Two of these headed pins go into every arm support, 400 a year. Each carries a part 8 mm wide on an HK0808 needle bearing (8 mm bore, no inner ring) and must also keep it from sliding off.

- **First place:** a ribbon pulley beside an aluminium crank 21.2 mm thick, with one 1.5 mm hardened shim between (7.05 mm bore, 13 mm outside). The crank has a 6.4 mm slot in its thickness, where a damper's eye of 7.1 mm bore turns on the pin.
- **Second place:** a steel bar beside a hub 20 mm thick, with two such shims.

Crank and hub have 6.98 mm reamed holes. The largest load is 2 kN, 7.1 mm out from the hub's face. The carried part needs 0.2 to 0.4 mm of end float without adjustment. The pin may not stand out beyond the far side of crank or hub.

Needles run directly on the pin, so it must be bearing steel: 100Cr6, turned, hardened and ground. One pin serves both places.

The raceway is 8 mm in diameter and 8.3 mm long. An 8 mm part between shim and head therefore has 0.3 mm of float, set by the pin alone. The shank steps down to 7.02 mm for a press fit, and the shoulder is pressed hard onto the shim, so the soft aluminium never sees its edge. No grinding wheel leaves a sharp corner between shank and shoulder, and even a 0.2 mm radius there would catch the shim's 7.05 mm bore and hold the shoulder 0.12 mm off, which would take the float to 0.42 mm. So the shank has a relief groove at the shoulder, 1 mm wide and 0.2 mm deep, with its corners rounded to 0.15 mm. It lies within the first shim, and its 6.62 mm core sees at most 2000 × 5.1 = 10.2 N m, about 360 MPa.

Bending at the hub's face is 2000 × 7.1 = 14.2 N m. On a 7 mm shank that is about 420 MPa, low for hardened steel.

The shank is 22.5 mm long: 0.2 mm short of the crank's far face with one shim, 0.5 mm short of the hub's with two. The head is 14 mm across and only 0.8 mm thick, since it just guides. A 0.5 mm radius relieves the corner under it.

The model, in FreeCAD:

```python
"""Crank pin. One carries the crank's pulley, one the steel bar beside the hub."""

import math

import FreeCAD as App
import Part
from FreeCAD import Vector

LEAD = 0.4  # lead-in chamfer of the shank's end
PIN_D = 8
PIN_SHANK = 7
PIN_HEAD = (14, 0.8)
PIN_JOURNAL = 8.3
CRANK_PIN_L = 22.5
RELIEF = (1, 0.2, 0.15)  # groove in the shank at the shoulder, where the grinding wheel runs out: width, depth, corner radius


def turned(profile):
    """Half a section, (radius, z), ready to revolve. Its corners (radius, z, rounding) are rounded."""
    points = [Vector(c[0], 0, c[1]) for c in profile]
    edges = []
    ends = []  # where each corner begins and ends
    for i, (x, z, *radius) in enumerate(profile):
        p = points[i]
        if not radius:
            ends.append((p, p, None))
            continue
        a = (points[i - 1] - p).normalize()
        b = (points[(i + 1) % len(points)] - p).normalize()
        half = a.getAngle(b) / 2
        reach = radius[0] / math.tan(half)
        middle = p + (a + b).normalize() * (radius[0] / math.sin(half) - radius[0])
        ends.append((p + a * reach, p + b * reach, middle))
    for i, (start, end, middle) in enumerate(ends):
        edges.append(Part.LineSegment(ends[i - 1][1], start).toShape())
        if middle is not None:
            edges.append(Part.Arc(start, middle, end).toShape())
    return Part.Face(Part.Wire(edges))


def pin_profile(shank):
    """From the shoulder that it is pressed up to: the needles' raceway above, the shank below."""
    r, s, (head, high) = PIN_D / 2, PIN_SHANK / 2 + 0.01, PIN_HEAD
    wide, deep, corner = RELIEF
    return [(0, -shank), (s - LEAD, -shank), (s, LEAD - shank), (s, -wide), (s - deep, -wide, corner), (s - deep, 0, corner), (r, 0), (r, PIN_JOURNAL, 0.5), (head / 2, PIN_JOURNAL), (head / 2, PIN_JOURNAL + high), (0, PIN_JOURNAL + high)]


pin = turned(pin_profile(CRANK_PIN_L)).revolve(Vector(0, 0, 0), Vector(0, 0, 1), 360)

result = pin
Part.show(result)
```
